- Raises the spindle that lifts a wafer chuck into focus, about 30 times an hour.
- Datum: spindle axis x = 0; the milled iron pad it slides on is z = 0.
- The spindle ends in a ball of 8 mm radius, its centre at z = 18 when down. It must rise 3.72 mm over 20 mm of travel toward +x, and it also turns under load.
- The air cylinder has 25 mm of stroke; the last 5 mm is spare. It pushes with about 13 N.
- Its M4 rod lies at z = 8, with its tip at x = −20 when withdrawn. A 2 mm lock nut goes behind this part.
- The guide slot is 16.1 mm wide and 17 mm high, from x = −33 to its open end at x = 30.
- Greased yearly; 40 a year.

A rise of 3.72 mm in 20 mm gives a slope of 1 in 5.4. Without friction, 13 N of push would load the ball with 70 N. On a ball of 8 mm radius that makes a contact pressure of about 1,400 MPa, so the slope needs a hard skin. I mill the wedge from nitriding steel, nitride it, then grind sole, heel and slope.

It is 16 mm wide, which leaves 0.05 mm each side in the slot. It runs from x = −28 to 10. The heel leaves 5 mm to the slot's end for the 2 mm nut. At the full 25 mm stroke the ball still touches 1.5 mm inside the heel's edge.

The heel is 15.1 mm high, under the 17 mm roof. The M4 hole goes 11 mm deep, past the rod's 8 mm of engagement, and keeps 3 mm of steel above it at its full-diameter end.

CAD program (build123d, mm):

```python
"""Wedge."""

from math import hypot
from build123d import *

UP, DOWN, RIGHT, LEFT, BACK, FRONT = (0, 0, 1), (0, 0, -1), (1, 0, 0), (-1, 0, 0), (0, 1, 0), (0, -1, 0)
ADD = Mode.ADD
CUT = Mode.SUBTRACT
HERE = Location()


def at(x, y, z, way=UP):
    """A place whose z axis points along way; on an upright face its y axis points up."""
    across = {RIGHT: BACK, LEFT: FRONT, BACK: LEFT}.get(way, RIGHT)
    return Location(Plane((x, y, z), x_dir=across, z_dir=way))


def on(frame, places):
    return [frame * place for place in places]


AXIS_X, AXIS_Y = 10, 275
FOCAL_Z = 144
WAFER_T = 0.28


def on_axis(z):
    return at(AXIS_X, AXIS_Y, z)


PAD_Z = 32  # machined pads on the floor of the base
TABLE_TOP = 141
LIFT_AT = on_axis(PAD_Z)
SPINDLE_D = 16
TIP_Z = 18
WEDGE_STROKE = 20
LIFT_GAP = 1
LIFT_STROKE = FOCAL_Z - WAFER_T - TABLE_TOP + LIFT_GAP
LIFT_CYLINDER_AT, LIFT_ROD_OUT = LIFT_AT * at(-42, 0, 8, RIGHT) * Rot(0, 0, 180), 22
WEDGE_HEEL, WEDGE_TOE, WEDGE_HALF = -28, 10, 8


def seen(frame, places):
    """Places of the machine, as the piece that stands at frame sees them."""
    return on(frame.inverse(), places if isinstance(places, list) else [places])


def outline(points, plane=Plane.XY):
    """A closed sketch through (u, v) or (u, v, corner radius)."""
    with BuildSketch(plane, mode=Mode.PRIVATE) as sketch:
        with BuildLine():
            Polyline(*[point[:2] for point in points], close=True)
        make_face()
        for u, v, radius in (point for point in points if len(point) == 3):
            fillet(sketch.vertices().sort_by_distance((u, v, 0))[0], radius)
    return sketch.sketch


def prism(plane, points, start, end, mode=ADD):
    extrude(outline(points, plane.offset(start)), end - start, dir=plane.z_dir, mode=mode)


def drilled(d, end, mouth, place):
    """A hole that goes down from its mouth, and ends in the point of the drill."""
    turned((0, end - 0.3 * d), (d, end), (d, mouth), (0, mouth), mode=CUT, place=place)


def turned(*profile, mode=ADD, place=HERE):
    """Revolves a closed profile of (diameter, z) or (diameter, z, corner radius) about the place's z axis."""
    section = outline([(d / 2, *rest) for d, *rest in profile], Plane(place * Plane.XZ.location))
    revolve(section, place.z_axis, mode=mode)


slope = LIFT_STROKE / WEDGE_STROKE
middle = TIP_Z - SPINDLE_D / 2 * hypot(1, slope)
with BuildPart() as piece:
    prism(Plane.XZ, [(WEDGE_HEEL, 0), (WEDGE_TOE, 0), *[(x, middle - x * slope) for x in (WEDGE_TOE, WEDGE_HEEL)]], -WEDGE_HALF, WEDGE_HALF)
    drilled(4, -LIFT_ROD_OUT - 3, 0, *seen(LIFT_AT, LIFT_CYLINDER_AT * at(0, 0, 0, DOWN)))

result = piece.part
```
